Design the bar that runs across the grinder's front above the two cassette doors. The same bar is used again below them, so we need 240 a year.

It spans 970 mm between two steel corner posts, each 40 mm square. Measure x from mid-span and y from the posts' centre line. The doors' pivots are held by M5 screws at x ±433, y ±10. Folded panel edges 1.5 mm thick lie against the bar, held by M6 screws at x ±350 above the doors and at x 0 below them. Two door switches hang under the upper bar on M4 screws at x ±48 and ±72, and a cable tie mount M6 stands on top of it at x 350. All these screws are upright.

Each switch holds its door shut with a 30 N magnet, which pulls the bar forward when the door is opened. Behind the lower bar a deck begins at y 21. The air is indoor air.

Square steel tube, 40 x 40 x 3 mm in S235, matches the posts, so the bar is sawn to 970 mm and welded between them. Its rear face is at y 20, which leaves 1 mm to the deck.

The upper bar is used mostly from below and the lower one from above. I therefore drill and tap every hole through both walls, and one piece serves both places. The 3 mm wall gives three pitches of M6 and nearly four of M5, enough for panels and light doors without weld nuts.

The magnets should not bend the bar away from the doors. Both together pull 60 N near the middle. With sharp corners I would be (40⁴ − 34⁴) / 12 = 102 000 mm⁴; the rounded ones leave 95 000 mm⁴. Even a bar with free ends then moves only 60 x 970³ / (48 x 210 000 x 95 000) = 0.06 mm.

It is painted with the rest of the frame.

The model, in CadQuery:

```python
"""Door bar."""

import cadquery as cq

WIDTH = 1100
SIDE = WIDTH / 2
GAP = 4  # between two covers
COVER_T = 25
PANE_Y = 38  # cassette doors, recessed
PANE_T = 5
PANE_X = (GAP / 2, 440)
STILE = 14
PANE_PIVOT = (PANE_X[1] - STILE / 2, PANE_Y + PANE_T + STILE / 2)
TUBE = 40
TUBE_WALL = 3  # tapped for covers and fittings: three pitches of M6
TUBE_R = 5
FRAME_X = SIDE - COVER_T - TUBE / 2
INNER = FRAME_X - TUBE / 2
BAR_HOLES = (-350, 0, 350)  # upright M6 holes of a cross bar
SWITCH_X = 60  # middle of each door switch, from mid-span
SWITCH_SCREWS = 12


def bar(size, r):
    """A square bar along x with rounded long edges, centred in the tube."""
    return (
        cq.Workplane("XY", origin=(0, 0, -TUBE / 2))
        .box(2 * INNER, size, size)
        .edges("|X")
        .fillet(r)
    )


def end_switch_screws():
    return [s * SWITCH_X + d for s in (-1, 1) for d in (-SWITCH_SCREWS, SWITCH_SCREWS)]


result = (
    bar(TUBE, TUBE_R)
    .cut(bar(TUBE - 2 * TUBE_WALL, TUBE_R - TUBE_WALL))
    .faces(">Z")
    .workplane(origin=(0, 0, 0))
    .pushPoints([(x, 0) for x in BAR_HOLES])
    .hole(6)
    .rarray(2 * PANE_PIVOT[0], TUBE / 2, 2, 2)
    .hole(5)
    .pushPoints([(x, 0) for x in end_switch_screws()])
    .hole(4)
)
```
